- Joins a fixed beam tube to a turning one, at two joints of a laser robot, and keeps dust out.
- Both tubes: 28 mm outside, 25 mm bore, on one line, ends 3 mm apart. The fixed one is drawn tube and is bonded in.
- Datum: the turning tube's tip. "Ahead" is along that tube.
- Seal: 28 x 35 x 4 mm lip seal, running on the turning tube at up to 400°/s.
- Centring: a fixed 41 mm bore in which the part slides at assembly. At one joint it runs from 52 to 1 mm behind the datum, at the other from 6 mm behind to 13 mm ahead.
- Nothing may reach 14 mm ahead.
- 60 a year.

Seal, tube and guide must share one centre line, so this is a turned part, in 6061, anodised.

The two joints guide it at different ends. A single outside diameter of 40.94 mm therefore runs almost its full length and fits both, with 0.06 mm of play.

Inside, the seal sits in a 35 mm seat, 4 mm deep, with a 29 mm bore behind it for the turning tube. That tube reaches 7 mm in and stops 1 mm before a 2 mm inner rim of 25 mm bore. The fixed tube butts on the rim's other side, which sets the 3 mm between the ends. Its seat is 28.2 mm across and 20 mm long, leaving 0.1 mm all round for adhesive.

The mouth widens to 38 mm and ends 10 mm ahead of the datum, 4 mm inside the limit.

The model, in CadQuery:

```python
"""Seal muff. z points ahead; z = 0 is the seal's outer face, 7 mm ahead of the datum."""

import cadquery as cq

TUBE_BORE = 25
DRAWN_SEAT = 28.2
LIP_D, LIP_W, LIP_WAY = 35, 4, 29  # a lip seal 28 x 35 x 4 at every joint, and the bore behind it
SOCKET = 8
MUFF_D, MUFF_L, MUFF_STOP, MUFF_FUNNEL = 41, 30, 2, 3  # carries the seals of axes 1 and 4
GUIDE_PLAY = 0.06
LEAD_IN = 0.3  # square outside corners get the lead-in

seat = -SOCKET - MUFF_STOP
outer_r = (MUFF_D - GUIDE_PLAY) / 2

result = (
    cq.Workplane("XZ")
    .polyline([
        ((LIP_D + 3) / 2, MUFF_FUNNEL),
        ((MUFF_D - 1.5) / 2, MUFF_FUNNEL),
        (outer_r, MUFF_FUNNEL - 2),
        (outer_r, -MUFF_L + LEAD_IN),
        (outer_r - LEAD_IN, -MUFF_L),
        (DRAWN_SEAT / 2 + LEAD_IN, -MUFF_L),
        (DRAWN_SEAT / 2, -MUFF_L + LEAD_IN),
        (DRAWN_SEAT / 2, seat),
        (TUBE_BORE / 2 + LEAD_IN, seat),
        (TUBE_BORE / 2, seat + LEAD_IN),
        (TUBE_BORE / 2, -SOCKET - LEAD_IN),
        (TUBE_BORE / 2 + LEAD_IN, -SOCKET),
        (LIP_WAY / 2, -SOCKET),
        (LIP_WAY / 2, -LIP_W - LEAD_IN),
        (LIP_WAY / 2 + LEAD_IN, -LIP_W),
        (LIP_D / 2, -LIP_W),
        (LIP_D / 2, 0),
    ])
    .close()
    .revolve(360, (0, 0, 0), (0, 1, 0))
)
```
